A quadcopter's propeller has two loose blades that swing freely on a hub. The lower hub exists; we need the upper piece that carries and traps the blades. Take heights from the top of the lower hub's deck.

The deck is 19 x 6.8 mm with round ends and 1.4 mm thick. It has two 2.5 mm holes, 6 mm either side of the rotor axis. Between them a block 4.4 mm long rises to +2.7, with a 1.1 mm cored hole down its middle. The blade roots are 6 mm round, 2.5 mm thick, with 2.6 mm bores.

At 8,000 rpm each blade pulls outward with about 10 N. Owners replace blades at home with a small screwdriver. Each aircraft has four propellers, so 800,000 a year.

The outward pull decides how the blades are carried. The two 2.4 mm pegs run down through the blades and right through the deck, ending 0.3 mm below it. The deck's holes leave them 0.08 to 0.09 mm a side, so the deck only stops a peg that leans that far; until then each carries its 10 N from the plate alone. The pull acts 1.35 mm below the plate: 13.5 N mm on a section modulus of 1.36 mm³ is about 10 N/mm² in bending, a quarter of the roughly 40 N/mm² that ABS bears.

Moulding pegs and plate together in ABS keeps loose pins out of the assembly. The blades drop onto the pegs of the upturned plate, and the whole goes onto the hub.

The plate rests on the central block at +2.7, which leaves the 2.5 mm roots 0.2 mm of play whatever the screw's tightness. One 1.4 mm screw closes it, its head sunk in a 2.9 mm recess.

The plate is 19 x 6.8 x 2.0 mm, matching the deck. Pockets 0.5 mm deep, with 0.8 mm ribs between them, lighten the top evenly on both sides of the axis.

CAD program (FreeCAD, mm):

```python
"""Hub plate. z = 0 lies 5.6 below the top of the lower hub's deck, on the rotor axis."""

import FreeCAD as App
import Part
from FreeCAD import Vector

SIDES = (1, -1)
THIN = 1.0  # rim round the pockets
SMALL_CLEAR = 1.6
SMALL_HEAD = 2.9
HUB_L, HUB_W, PIVOT_R, PEG_D = 19, 6.8, 6, 2.4
HUB_Z = 4.2
PLATE_Z = 8.3
PLATE_T = 2.0
POCKET_DEPTH = 0.5
POCKET_X = (2.2, 5.4)
HUB_RIB = 0.8
HUB_SCREW_Z = 9.2
PEG_PROUD = 0.3


def slot(length, width, z, height):
    r = width / 2
    x = length / 2 - r
    wire = Part.Wire([
        Part.LineSegment(Vector(-x, -r, z), Vector(x, -r, z)).toShape(),
        Part.Arc(Vector(x, -r, z), Vector(x + r, 0, z), Vector(x, r, z)).toShape(),
        Part.LineSegment(Vector(x, r, z), Vector(-x, r, z)).toShape(),
        Part.Arc(Vector(-x, r, z), Vector(-x - r, 0, z), Vector(-x, -r, z)).toShape(),
    ])
    return Part.Face(wire).extrude(Vector(0, 0, height))


def block(length, width, z, height, x=0):
    """A box centred on (x, 0) that stands on z."""
    return Part.makeBox(length, width, height, Vector(x - length / 2, -width / 2, z))


top = PLATE_Z + PLATE_T
part = slot(HUB_L, HUB_W, PLATE_Z, PLATE_T)
part = part.makeFillet(0.3, [e for e in part.Edges if e.CenterOfMass.z > top - 0.01])

floor = top - POCKET_DEPTH
pockets = slot(HUB_L - 2 * THIN, HUB_W - 2 * THIN, floor, 1)
pockets = pockets.cut(block(HUB_L, HUB_RIB, floor, 1))
pockets = pockets.cut(block(2 * POCKET_X[0], HUB_W, floor, 1))
for side in SIDES:
    pockets = pockets.cut(block(HUB_RIB, HUB_W, floor, 1, side * POCKET_X[1]))
part = part.cut(pockets)

part = part.cut(Part.makeCylinder(SMALL_HEAD / 2, top - HUB_SCREW_Z, Vector(0, 0, HUB_SCREW_Z)))
part = part.cut(Part.makeCylinder(SMALL_CLEAR / 2, PLATE_T, Vector(0, 0, PLATE_Z)))

# The blades' pegs pass right through the hub's deck
for side in SIDES:
    end = HUB_Z - PEG_PROUD
    x = side * PIVOT_R
    shank = Part.makeCone(PEG_D / 2 - 0.04, PEG_D / 2, PLATE_Z - end - 0.3, Vector(x, 0, end + 0.3))
    tip = Part.makeCone(PEG_D / 2 - 0.34, PEG_D / 2 - 0.04, 0.3, Vector(x, 0, end))
    part = part.fuse(shank.fuse(tip))

result = part.removeSplitter()
Part.show(result)
```
